Each tower of a tray magazine has a flat inner wall plate, 10 mm thick, that carries tray rails. Between the tower's corner posts it needs one more upright behind it.

The upright stands on a horizontal 60 × 60 mm steel tube and reaches up to another one, 1,089 mm higher. Both run in the same vertical plane. The wall plate lies flush on the upper one's inner face, and its lower edge is 21 mm above the lower one. M6 screws hold the plate on the upright's centre line, 189, 499, 809 and 969 mm above the lower tube. They reach 15 mm behind the plate.

Expect at most 1 kN downward. The frame is welded, and the plate's screws must still meet their places afterwards. Indoors, some coolant mist. 200 a year.

The upright closes a gap between two 60 mm tubes and must be flush with both, so it is the same stock: S235 square tube, 60 × 60 × 4. It is sawn square to 1,089 mm and welded at both ends.

Load does not size it. The section is about 60² − 52² = 896 mm², so 1 kN gives 1.1 MPa. The 4 mm wall is there to weld well and to grip blind rivet nuts, since nobody can reach inside to hold a nut.

Four 9 mm holes for those M6 rivet nuts go through the inner wall only. They are drilled after welding, through a template with the wall plate's pattern. Drilled before, they would move with the weld's distortion. Only one gets a 5 mm pilot hole before welding, which lets the hot air out while the second end is welded shut; the template's 9 mm hole then swallows it. The post is powder coated with the frame.

The model, in build123d:

```python
"""Middle post. It lies along X about its middle: +X is up, the lower tube is at x = -544.5, and the wall plate is on the +Z side. The heights below count from the floor."""

from build123d import *

X = Vector(1, 0, 0)
Z = Vector(0, 0, 1)


def facing(origin, way, across=None):
    """A place whose z points along way."""
    way = Vector(way).normalized()
    across = Vector(across or (X if abs(way.Z) > 0.7 else Z))
    return Plane(origin, x_dir=across - way * across.dot(way), z_dir=way).location


HEIGHT = 1835
TUBE = 60
TUBE_WALL = 4
TUBE_R = 6
POST_TOP = HEIGHT - 35
DECK_RAIL_Z = 621
DECK_Z = DECK_RAIL_Z + TUBE / 2
MIDDLE_L = POST_TOP - TUBE - DECK_Z
LINER_ZS = (840, 1150, 1460, 1620)
RIVET_NUT_D = 9
UP = (Align.CENTER, Align.CENTER, Align.MIN)


def rod(diameter, z0, z1, places=(Pos(),), mode=Mode.ADD):
    """A cylinder from z0 to z1 at each place."""
    with Locations(*[place * Pos(0, 0, min(z0, z1)) for place in places]):
        Cylinder(diameter / 2, abs(z1 - z0), align=UP, mode=mode)


def drilled(diameter, depth, places, mode=Mode.SUBTRACT):
    """Holes that go down from each place."""
    rod(diameter, -depth, 0, places, mode)


length = MIDDLE_L
holes = [(RIVET_NUT_D, z - DECK_Z - MIDDLE_L / 2, Z, 0) for z in LINER_ZS]
height = TUBE

with BuildPart() as part:
    with BuildSketch(Plane.YZ):
        RectangleRounded(TUBE, height, TUBE_R)
        RectangleRounded(TUBE - 2 * TUBE_WALL, height - 2 * TUBE_WALL, TUBE_R - TUBE_WALL, mode=Mode.SUBTRACT)
    extrude(amount=length / 2, both=True)
    for diameter, x, way, across in holes:
        wall = (x, across, way.Z * height / 2) if way.Z else (x, way.Y * TUBE / 2, across)
        drilled(diameter, TUBE_WALL, [facing(wall, way)])

result = part.part
```
